The viewfinder of a hand-held camera needs a soft surround that keeps side light out of the eye and doesn't scratch spectacles. It is pressed on by hand at the end of assembly, and users will pull at it.

Requirements, in mm from the eyepiece's centre and the housing's rear face:
- It holds on the eyepiece's neck, 20 wide and 13 high with 2 corner radii. Behind the neck is a rim of 21.4 x 14.4, whose front is 2.05 from the housing's face below the neck and 2.2 above it, as that face has draft.
- The view through the 20 x 13 eyepiece stays free.
- A tilting screen swings up below it. Fully up, the screen's face is 15.2 below centre at the housing and rises 17° to the rear. The two must not touch.
- It meets skin, sweat and sunlight.
- 60,000 a year.

EPDM rubber stands sun and sweat, and it stretches enough to need no fastening. The 2 mm floor has a hole of 20.2 x 13.2 mm. It stretches about 6 % over the rim and then sits in the gap with 0.05 mm of play below the neck and 0.2 mm above it.

The cup stands 10 mm off the housing. Its wall is about 3 mm thick for most of the height and thins to 1.2 mm at the lip, which gives way first against a face or spectacles. Inside, it opens toward the eye, from 33.8 x 15.6 mm at the floor to 36.6 x 18.4 mm at the lip, so the core draws out.

The outside is widest about 6.4 mm from the housing, and the mould parts there. The raised screen comes closest at about 8 mm, where the cup reaches 11.7 mm below centre and the screen is at 12.8 mm. Only friction holds the screen at 17°, and about 3° more brings it against the cup. As drawn, the two can therefore touch, and the screen frame's designer is asked for a stop before the camera is made: a ridge along the hinge barrel, reaching 5 mm from its axis, that meets the upper edge of the screen's arm at 17°. So near the axis, 0.15 mm of error in ridge, arm and pins lets the screen go about 2° further. At 19° it is at 12.05 mm, which leaves 0.35 mm for the rubber's own tolerance, so the cup can't grow downward.

The model, in FreeCAD:

```python
"""Eyecup. About the middle of its seat; +z is to the back."""

from math import sqrt

import FreeCAD as App
import Part
from FreeCAD import Vector


def lip(z, inset):
    """A closed line with round corners, counter-clockwise."""
    x, y, r = 20.5 - 10, 11.4 - 10, 10 - inset  # 11.4 clears the raised screen, even at 19 degrees
    d = r * sqrt(0.5)

    def line(x1, y1, x2, y2):
        return Part.LineSegment(Vector(x1, y1, z), Vector(x2, y2, z)).toShape()

    def arc(x1, y1, x2, y2, x3, y3):
        return Part.Arc(Vector(x1, y1, z), Vector(x2, y2, z), Vector(x3, y3, z)).toShape()

    return Part.Wire([
        line(-x - r, y, -x - r, -y),
        arc(-x - r, -y, -x - d, -y - d, -x, -y - r),
        line(-x, -y - r, x, -y - r),
        arc(x, -y - r, x + d, -y - d, x + r, -y),
        line(x + r, -y, x + r, y),
        arc(x + r, y, x + d, y + d, x, y + r),
        line(x, y + r, -x, y + r),
        arc(-x, y + r, -x - d, y + d, -x - r, y),
    ])


body = Part.makeLoft([lip(0, 0.8), lip(4, -0.2), lip(8, -0.3), lip(10, 1)], True)
opening = Part.makeLoft([lip(2, 3.6), lip(10.1, 2.2)], True, True)
seat = Part.makeBox(20.2, 13.2, 3, Vector(-20.2 / 2, -13.2 / 2, 0))
seat = seat.makeFillet(2, [e for e in seat.Edges if e.BoundBox.ZLength > 1])

result = body.cut(opening).cut(seat)
Part.show(result)
```
